In a robot's shoulder gearbox this shaft carries torque from the first gear stage to the second: 14 N m rated, 40 N m at peak, in both directions and in oil. Measured along it from its lower end, 6203 bearings (17 mm bore, 12 mm wide) sit at 0 to 12 mm and 60 to 72 mm. It drives an 85-tooth wheel of module 1.5, whose face lies at 16 to 36 mm and whose axis is 76.5 mm away. It is driven by a wheel with a 20 mm bore, 16.5 mm long, which ends at 58.5 mm against a support ring and has a keyway for a 6 x 6 x 12 mm key. Backlash must stay near 0.06 mm. Three gearboxes a cell make 75 shafts a year.

The centre distance fixes a 17-tooth pinion. Its root is only 21.75 mm across, so a separate pinion on a 20 mm seat would have less than 1 mm of wall. I cut the teeth into the shaft.

Peak tooth force is 40 / 0.01275 = 3.1 kN, hence 16MnCr5, case-hardened. Bending at the pinion is about 48 N m, or 48 MPa at the root, so the shaft itself is lightly loaded.

The teeth run from 14 to 42 mm, past the mating wheel at both ends. Their upper end forms the shoulder for the driven wheel. A 21 mm collar below, smaller than the root, lets the hob run out and locates the lower bearing.

The wheel's seat is 0.02 mm oversize for a press fit, with a keyseat as backing. The blank is turned and keyseated; the teeth are hobbed to suit the measured wheel and case, which keeps backlash small without ground flanks. Journals and the wheel's seat are ground after hardening, which could otherwise use up the 0.02 mm.

CAD program (CadQuery, mm):

```python
"""Layshaft. Its axis is z, and its lower end, from which the brief measures, lies at z = 58."""

import math
import cadquery as cq

EDGE = 0.5
TIGHT = 0.011
FAST_PRESS = 0.02
SLOW_MODULE = 1.5
PINION_TEETH = 17
BACKLASH = 0.03  # off every tooth, so 0.06 in each mesh and 4 minutes of arc at the arm; ground flanks would need half of it
BOSS_Z = 70
JOINT_Z = 118
LAY_BEARING = (17, 40, 12)
FAST_WHEEL = (20, 100, 112, 116.5, 32)
FAST_KEY = (6, 6, 12, 3.5)
PINION_Z = (72, 100)


def polar(r, angle):
    return r * math.cos(math.radians(angle)), r * math.sin(math.radians(angle))


def steps(*rows, edge=EDGE):
    """A stepped face of a turned piece from rows (diameter, from, to), its corners chamfered."""
    points = []
    for k, (d, z0, z1) in enumerate(rows):
        drops = [(d - rows[n][0]) / 2 if 0 <= n < len(rows) else 4 * edge for n in (k - 1, k + 1)]
        a, b = (min(edge, max(drop, 0) / 2) for drop in drops)
        points += [(d / 2 - a, z0), (d / 2, z0 + a)] if a else [(d / 2, z0)]
        points += [(d / 2, z1 - b), (d / 2 - b, z1)] if b else [(d / 2, z1)]
    return points


def tooth_gaps(module, teeth, z0, z1):
    """The gaps between involute teeth of 20 degrees; the first tooth lies on +x."""
    pitch, base = module * teeth / 2, module * teeth / 2 * math.cos(math.radians(20))
    root, tip = pitch - 1.25 * module, pitch + module + 0.2
    involute = lambda r: math.sqrt(max((r / base) ** 2 - 1, 0)) - math.acos(min(base / r, 1))
    half = lambda r: math.degrees((math.pi * module / 2 + BACKLASH) / (2 * pitch) - involute(pitch) + involute(r))
    flank = lambda r, s: polar(r, s * half(r))
    middle = (base + tip) / 2
    gap = (
        cq.Workplane("XY", origin=(0, 0, z0))
        .moveTo(*flank(root, -1))
        .lineTo(*flank(base, -1))
        .threePointArc(flank(middle, -1), flank(tip, -1))
        .threePointArc((tip, 0), flank(tip, 1))
        .threePointArc(flank(middle, 1), flank(base, 1))
        .lineTo(*flank(root, 1))
        .threePointArc((root, 0), flank(root, -1))
        .close()
        .extrude(z1 - z0)
        .val()
    )
    return cq.Workplane("XY").polarArray(0, 180 / teeth, 360, teeth).eachpoint(lambda place: gap.moved(place))


def tip_d(module, teeth):
    return module * (teeth + 2)


def key_seat(key, d, z):
    """The room of a key, standing on the floor of its seat at +x."""
    return cq.Workplane("YZ", origin=(d / 2 - key[3], 0, z)).slot2D(key[2], key[0], 90).extrude(key[1])


LAY_SEAT_Z = BOSS_Z - LAY_BEARING[2]
LAY_END_Z = JOINT_Z + LAY_BEARING[2]
LAYSHAFT = steps(
    (LAY_BEARING[0] + TIGHT, LAY_SEAT_Z, BOSS_Z),
    (21, BOSS_Z, PINION_Z[0]),
    (tip_d(SLOW_MODULE, PINION_TEETH), *PINION_Z),
    (FAST_WHEEL[0] + FAST_PRESS, PINION_Z[1], FAST_WHEEL[3]),
    (LAY_BEARING[0] + TIGHT, FAST_WHEEL[3], LAY_END_Z),
)
FAST_KEY_Z = (FAST_WHEEL[1] + FAST_WHEEL[3]) / 2

result = (
    cq.Workplane("XZ")
    .polyline([(0, LAY_SEAT_Z), *LAYSHAFT, (0, LAY_END_Z)])
    .close()
    .revolve(360, (0, 0), (0, 1))
    .cut(tooth_gaps(SLOW_MODULE, PINION_TEETH, *PINION_Z))
    .cut(key_seat(FAST_KEY, FAST_WHEEL[0], FAST_KEY_Z))
)
```
